Please close off a vehicle's electrical cabinet from the lift bay behind it; 60 a year. x is from the centreline, z from the floor, y rearward from the rear face of the two frame posts.

- Posts: M5 nuts at x ±334.8, z 330, 700 and 1,110, heads 1 proud. From each post a 25.4 square rail runs rearward at z 1,062. The posts' feet reach under this wall, with their tops at z 201.
- Mast: fills x ±169 up to z 1,176 and y 88. M5 threads in its sides at y 49, z 330, 700 and 1,030. A hand crank comes down on its screw at x 0, y 42.
- Roof sheet: underside at z 1,193.5, M5 screws at x ±122 and ±305, y −16.
- Fan: 120 square, M4 on a 105 square, at x 255, z 435. Fingers must stay out.
- Cable chain: M4 at x −222 ±14, z 1,073; its cables enter at z 1,121.
- Further cables at x ±300, z 225.

The mast stands in the middle of this wall, so the wall is a portal: two side panels joined by a narrow bridge over the mast. One laser-cut sheet of 1.52 mm DC01 does it, with tabs, hood and flange folded from the same piece.

Tabs fold back along both sides of the mast and are screwed to it. A hood folds back over its top with 1 mm to spare, and a 20 mm hole in it admits the crank. A 32 mm flange folds forward under the roof and carries four pressed-in M5 nuts. Round reliefs end the folds, so the sheet doesn't tear there.

The post holes are 6.6 mm for M5, which takes up 0.8 mm of error in the welded frames. Notches at the edges clear the rails by 6 to 7 mm.

The fan draws its air through fifteen slots, 4 mm wide and 7 mm apart from middle to middle, cut straight into the sheet. They keep fingertips out: ISO 13857 asks for 2 mm behind a 4 mm slot, and the blades are about 7 mm away. Slots 7 mm wide would ask for 20 mm, and eleven of them would give only a quarter more open area. Fan and chain get pressed-in M4 nuts. Cable holes of 20 and 34 mm take rubber grommets.

The part in build123d (millimetres):

```python
"""Cabinet back. Here y counts from the vehicle's middle: the rear face of the frame posts lies at y = -378.9."""

import math
from functools import cache
from build123d import *

SKIN = 1.52
PLATE_8 = 7.94
TUBE = 25.4
TUBE_WIDE = 38.1
TUBE_DEEP = 76.2
CLEAR = {3: 3.4, 4: 4.5, 5: 5.5, 6: 6.6, 8: 9, 10: 11}
CLINCH = {3: (4.2, 6.3, 1.5), 4: (5.4, 7.9, 2), 5: (6.4, 8.7, 2)}  # hole, body, height
RIVET_HEAD = 1
SKIN_HOLE = 6.6  # for M5: the skins float 0.8 on frames that are drilled after welding
BEND_RELIEF = 4
EDGE_BREAK = 0.3  # brushed off the cut edges of sheets that are too large to tumble
HALF_W = 350
HEIGHT = 1195
INNER_X = HALF_W - SKIN
TOP_SCREWS_X, TOP_SCREW_Y = (122, 305), -395
BASE_Z = 168
MAST_X, MAST_Y, MAST_TOP = 150, -340, 1176
POST_SKIM = 0.6
MAST_BACK = MAST_Y + TUBE_DEEP / 2 - POST_SKIM
MAST_SIDE = MAST_X + TUBE_WIDE / 2
BACK_T = 12
BACK_FACE = MAST_BACK + BACK_T
SUPPORT_CENTRE = 34
SCREW_Y = MAST_BACK - SUPPORT_CENTRE
CRANK_PORT = 20
STRIP_Z = BASE_Z + TUBE
FRAME_Z = STRIP_Z + PLATE_8
FRAME_X = INNER_X - RIVET_HEAD - TUBE / 2
FRONT_POST_Y = -417
RAIL_ROW = 1062
POST_BACK = FRONT_POST_Y + TUBE_DEEP / 2
CABINET_Y, HOOD_Z = POST_BACK + RIVET_HEAD, MAST_TOP + 1
CABINET_ROWS, TAB_ROWS, TAB_TOP, CABINET_TAB_Y = (330, 700, 1110), (330, 700, 1030), 1085, MAST_Y + 10
CHAIN_X = -222
CHAIN_HOLES = (28, 13)
CHAIN_Z = (1060, 307)
GROMMETS, CHAIN_PORT, CHAIN_PORT_D = ((-300, 225), (300, 225)), (CHAIN_X, 1121), 34
FAN_AT = (255, 435)
FAN_HOLES = 105
GRILLE_D, GRILLE_SLOT, GRILLE_PITCH, GRILLE_COUNT = 114, 4, 7, 15  # ISO 13857: a slot of 4 asks for 2 to the fan's blades, and has about 7
SIDES = (-1, 1)
RIGHT = (1, 0, 0)
REAR = (0, 1, 0)
UP = (0, 0, 1)
CUT = Mode.SUBTRACT


def at(origin, z=UP, x=None):
    """A place: its origin, the way that its z points, and its x."""
    return Plane(origin, x_dir=x or (REAR if abs(z[0]) > 0.9 else RIGHT), z_dir=z).location


def grid(dx, dy, nx=2, ny=2, middle=(0, 0)):
    return [(middle[0] + dx * (i - (nx - 1) / 2), middle[1] + dy * (k - (ny - 1) / 2)) for i in range(nx) for k in range(ny)]


def drill(d, depth, places):
    """Holes that go down the z of their places."""
    with Locations(*places):
        Cylinder(d / 2, depth, align=(Align.CENTER, Align.CENTER, Align.MAX), mode=CUT)


def deburred(blank, t, welded=lambda middle: False):
    """A cut sheet with its outline and windows broken on both faces. Round holes, and edges whose middles lie in a welded seam, stay square."""
    with BuildPart() as sheet:
        add(blank)
        normals = {}
        for face in sheet.faces():
            for edge in face.edges():
                normals.setdefault(edge, []).append(face.normal_at(edge @ 0.5))
        cut = [edge for edge, ways in normals.items() if abs(ways[0].dot(ways[-1])) < 0.5 and abs(edge.length - t) > 0.01]
        chamfer([edge for edge in cut if not edge.is_closed and not welded(edge @ 0.5)], EDGE_BREAK)
    return sheet.part


def holes(d, spots):
    """Round holes in the sketch at hand."""
    with Locations(*spots):
        Circle(d / 2, mode=CUT)


def bent(points, t, radii, plane):
    """The section of a folded sheet: the metal lies left of the line, and the radii are inside ones."""
    line = [Vector(p) for p in points]
    ways = [(b - a).normalized() for a, b in zip(line, line[1:])]
    lefts = [Vector(-w.Y, w.X) for w in ways]
    other = [line[0] + lefts[0] * t, *(p + (m + n) * (t / (1 + m.dot(n))) for p, m, n in zip(line[1:], lefts, lefts[1:])), line[-1] + lefts[-1] * t]
    turns = [a.cross(b).Z > 0 for a, b in zip(ways, ways[1:])]
    radii = radii if isinstance(radii, tuple) else (radii,) * len(turns)
    with BuildSketch(plane) as section:
        with BuildLine():
            FilletPolyline(*line, radius=[r + t * left for r, left in zip(radii, turns)])
            FilletPolyline(*other, radius=[r + t * (not left) for r, left in zip(radii, turns)])
            Line(line[0], other[0])
            Line(line[-1], other[-1])
        make_face()
    return section.sketch


CHAIN_SCREWS = grid(CHAIN_HOLES[0], 0, 2, 1, (0, CHAIN_HOLES[1]))
TOP_SCREWS = [(s * x, TOP_SCREW_Y) for s in SIDES for x in TOP_SCREWS_X]
FAN_SCREWS = grid(FAN_HOLES, FAN_HOLES, middle=FAN_AT)


@cache
def cabinet_back_blank():
    t, face, half = SKIN, CABINET_Y + SKIN, FRAME_X - TUBE / 2 - 1
    top, hood, low = HEIGHT - SKIN, HOOD_Z, FRAME_Z + 6
    with BuildPart() as back:
        with BuildSketch(Plane.XZ.offset(-face)):
            with Locations((0, low)):
                Rectangle(2 * (INNER_X - 3), top - 2 * t - low, align=(Align.CENTER, Align.MIN))
                Rectangle(2 * (MAST_SIDE + 2 * t), 2 * (hood + 2 * t - low), mode=CUT)
            for s in SIDES:  # bend reliefs at the ends of top flange, tabs and hood
                with Locations((s * (half + BEND_RELIEF / 2), top - 2 * t), (s * (MAST_SIDE + 2 * t), TAB_TOP + BEND_RELIEF / 2)):
                    Circle(BEND_RELIEF / 2, mode=CUT)
                with Locations((s * (MAST_SIDE + t - 1), hood + 2 * t)):
                    Circle(t + 1, mode=CUT)
            with Locations(*[(s * INNER_X, RAIL_ROW) for s in SIDES]):
                RectangleRounded(2 * TUBE + 14, TUBE + 14, 3, mode=CUT)
            for _, v in grid(0, GRILLE_PITCH, 1, GRILLE_COUNT):
                with Locations((FAN_AT[0], FAN_AT[1] + v)):
                    SlotOverall(round(math.sqrt(GRILLE_D ** 2 - 4 * v ** 2)), GRILLE_SLOT, mode=CUT)
            holes(SKIN_HOLE, [(s * FRAME_X, z) for s in SIDES for z in CABINET_ROWS])
            holes(20, GROMMETS)
            holes(CHAIN_PORT_D, [CHAIN_PORT])
            holes(CLINCH[4][0], FAN_SCREWS + [(CHAIN_X + x, CHAIN_Z[0] + z) for x, z in CHAIN_SCREWS])
        extrude(amount=t)
        extrude(bent([(face, top - 5), (face, top), (face - 32, top)], t, t, Plane.YZ), amount=half, both=True)
        extrude(bent([(CABINET_Y, hood + 5), (CABINET_Y, hood), (BACK_FACE, hood)], t, t, Plane.YZ), amount=MAST_SIDE - 2, both=True)
        for s in SIDES:
            tab = [(s * MAST_SIDE, CABINET_TAB_Y + 12), (s * MAST_SIDE, CABINET_Y), (s * (MAST_SIDE + 6), CABINET_Y)]
            extrude(bent(tab[::s], t, t, Plane.XY.offset(low)), amount=TAB_TOP - low, dir=UP)
            drill(CLEAR[5], t, [at((s * (MAST_SIDE + t), CABINET_TAB_Y, z), (s, 0, 0)) for z in TAB_ROWS])
        drill(CLINCH[5][0], t, [(x, y, top) for x, y in TOP_SCREWS])
        drill(CRANK_PORT, t, [(0, SCREW_Y, hood + t)])
    return back.part


@cache
def make_cabinet_back():
    return deburred(cabinet_back_blank(), SKIN)


result = make_cabinet_back()
```
